A player pulls this bolt out by hand to change a stool's height, then pushes it back through an outer tube, 25.1 mm across with a 1.3 mm wall, and a post inside it with 8.5 mm holes. The tube's hole is an 8.5 mm square on the head's side and 8.5 mm round on the other, where a 1.6 mm washer, a 0.5 mm wave washer and an M8 wing nut 17 mm long follow. It carries up to 1,600 N from post to tube, must not turn while the nut is tightened to 3.5 N m, and 50,000 are needed a year.

With an 8 mm shank in double shear, 1,600 N gives only 16 MPa, so strength is easy and the details are about fit.

A square neck, 8.2 mm across, keys into the tube's square hole. It is 1.1 mm long, less than the 1.3 mm wall, so the 17 mm domed head seats on the tube and the nut can clamp.

The plain shank runs 24.5 mm. It reaches 0.7 mm into the far wall, where bearing is 800 / (8 × 0.7) = 143 MPa, and the thread stays out of the loaded holes. The thread starts at 25.75 mm, before the nut's face at 27.2 mm. The total of 44 mm ends just inside the nut, so no sharp end sticks out.

Cold heading suits the volume and the shape: C10C wire, head and neck formed in two blows, and the thread rolled on a 7.2 mm blank. A thin chrome layer resists sweat.

The part in CadQuery (millimetres):

```python
"""Height bolt. Head and washer bear on the outer tube, and spring its walls in against the post."""

import math

import cadquery as cq

BOLT_HEAD_D, BOLT_HEAD_H = 17, 5
BOLT_D, BOLT_PITCH, BOLT_BLANK_D = 8, 1.25, 7.2  # M8, rolled
BOLT_L, SHANK_L = 44, 24.5  # the plain shank bears in both walls of the tube
BOLT_THREAD_AT = SHANK_L + BOLT_PITCH
NECK_W = 8.2
NECK_L = 1.1


def dome(d, height):
    rise = height - height / 5
    radius = ((d / 2) ** 2 + rise**2) / (2 * rise)
    mid = (d / 4, height - radius + math.sqrt(radius**2 - (d / 4) ** 2))
    return (
        cq.Workplane("XZ")
        .moveTo(0, height)
        .lineTo(0, 0)
        .lineTo(d / 2, 0)
        .lineTo(d / 2, height / 5)
        .threePointArc(mid, (0, height))
        .close()
        .revolve(360, (0, 0, 0), (0, 1, 0))
    )


r = BOLT_D / 2
c = BOLT_PITCH / 2
bolt = (
    cq.Workplane("XZ")
    .polyline([
        (0, 0), (0, -BOLT_L), (r - c, -BOLT_L), (r, -BOLT_L + c), (r, -BOLT_THREAD_AT),
        (BOLT_BLANK_D / 2, -BOLT_THREAD_AT), (r, -SHANK_L), (r, 0),
    ])
    .close()
    .revolve(360, (0, 0, 0), (0, 1, 0))
)
neck = cq.Workplane("XY").rect(NECK_W, NECK_W).extrude(-NECK_L)

result = bolt.union(neck).union(dome(BOLT_HEAD_D, BOLT_HEAD_H))
```
